- Last gear of a miniature track drive. It is fixed on the output shaft and gives a 3:1 reduction.
- The shaft is 1.2 mm, with straight knurls that stand 0.2 mm over that diameter, and has a 1.9 mm shoulder whose face is the datum.
- Driving pinion: 9 teeth, module 0.3, 20 degrees, profile shift +0.4, tip radius 1.74 mm, axis 5.35 mm away. It covers 0 to 1.35 mm from the datum.
- A fixed frame face lies 1.6 mm from the datum, on the gear's side. It takes the shaft's inward thrust.
- On the shoulder's side, another gear turns 0.4 mm away.
- The hull's floor is 4.7 mm below the axis and the cover's ceiling 4.5 mm above it. A cross tie of the frame, low down on the pinion's side, comes within 4.48 mm of the axis.
- 4 mN m rated, 16 mN m at stall, 308 rpm, greased.
- Yearly need: 6,000.

A 3:1 step from 9 teeth needs 27. Their profile shift is -0.4, which balances the pinion's +0.4 and keeps the standard centre distance of 5.4 mm. The axes are 0.05 mm closer than that, to make up for bearing play under load.

The teeth use the pinion's full 1.35 mm, since this mesh carries the train's highest force: 16 / 4.05 = 4 N at stall. Acetal keeps its size in damp air and is stiff enough to hold a knurled press fit. The bore is 1.18 mm, so that the knurls bite 0.22 mm across the diameter, and has a lead-in on the side that meets the shoulder.

A 2.6 mm hub stands 0.15 mm out and runs against the frame with 0.1 mm of gap, so the teeth never rub there. The pin gate is sunk in a well 0.4 mm deep, away from the stressed bore. A 0.5 mm stub of gate then stands out only 0.1 mm, clear of the next gear.

CAD program (FreeCAD, mm):

```python
"""Output gear."""

import math
import FreeCAD as App
import Part
from FreeCAD import Vector

LEAD_IN = 0.3
KNURL_GRIP = 0.02
MODULE, PRESSURE_ANGLE, SHIFT, BACKLASH = 0.3, 20, 0.4, 0.07
GEAR_TEETH, GEAR_TIP_R, GEAR_ROOT_R = 27, 4.23, 3.53
OUTPUT_W = 1.35
HUB_H = 0.15
GATE_WELL_D, GATE_WELL_H = 1.2, 0.4  # a well sinks the gate, so that a vestige of 0.5 stands only 0.1 out of the face
OUTPUT_GATE_R = 2.2  # the output gear's well keeps away from its pressed bore
SHAFT_D = 1.2
COLLAR_D = 2.6


def polar(r, angle):
    return Vector(r * math.cos(angle), r * math.sin(angle), 0)


def teeth_outline(teeth, shift, tip_r, root_r, first):
    """Involute teeth with round roots and radial feet, or parallel ones if shift is negative; one stands first degrees from +x."""
    pressure = math.radians(PRESSURE_ANGLE)
    base_r = MODULE * teeth / 2 * math.cos(pressure)
    thick = MODULE * (math.pi / 2 + 2 * shift * math.tan(pressure)) - BACKLASH / 2

    def flank(r, middle, side):
        roll = math.acos(min(base_r / r, 1))
        half = thick / (MODULE * teeth) + math.tan(pressure) - pressure - math.tan(roll) + roll
        return polar(r, middle + side * half * (max(base_r / r, 1) if shift < 0 else 1))

    step, foot_r = 2 * math.pi / teeth, root_r + 0.35 * MODULE
    flank_r = 0.6 * base_r + 0.4 * tip_r
    edges = []
    for k in range(teeth):
        middle = math.radians(first) + k * step
        curves = [
            Part.LineSegment(flank(foot_r, middle, -1), flank(base_r, middle, -1)),
            Part.Arc(*[flank(r, middle, -1) for r in (base_r, flank_r, tip_r)]),
            Part.Arc(flank(tip_r, middle, -1), polar(tip_r, middle), flank(tip_r, middle, 1)),
            Part.Arc(*[flank(r, middle, 1) for r in (tip_r, flank_r, base_r)]),
            Part.LineSegment(flank(base_r, middle, 1), flank(foot_r, middle, 1)),
            Part.Arc(flank(foot_r, middle, 1), polar(root_r, middle + step / 2), flank(foot_r, middle + step, -1)),
        ]
        edges += [c.toShape() for c in curves]
    return Part.Face(Part.Wire(edges))


def gear_outline():
    return teeth_outline(GEAR_TEETH, -SHIFT, GEAR_TIP_R, GEAR_ROOT_R, -90)


def bore(d, length, lead=LEAD_IN):
    """A bore along z, with its lead-in at z = 0."""
    lead_in = Part.makeCone(d / 2 + lead / 3, d / 2, lead)
    return lead_in.fuse(Part.makeCylinder(d / 2, length - lead, Vector(0, 0, lead)))


def gate_well(r):
    """In the face at z = 0, which meets the shaft's shoulder; the hub stands out of the other face."""
    return Part.makeCone(GATE_WELL_D / 2, GATE_WELL_D / 2 - 0.1, GATE_WELL_H, Vector(r, 0, 0))


gear = gear_outline().extrude(Vector(0, 0, OUTPUT_W))
gear = gear.fuse(Part.makeCylinder(COLLAR_D / 2, OUTPUT_W + HUB_H)).removeSplitter()
gear = gear.cut(bore(SHAFT_D - KNURL_GRIP, OUTPUT_W + HUB_H))
gear = gear.cut(gate_well(OUTPUT_GATE_R))

result = gear
Part.show(result)
```
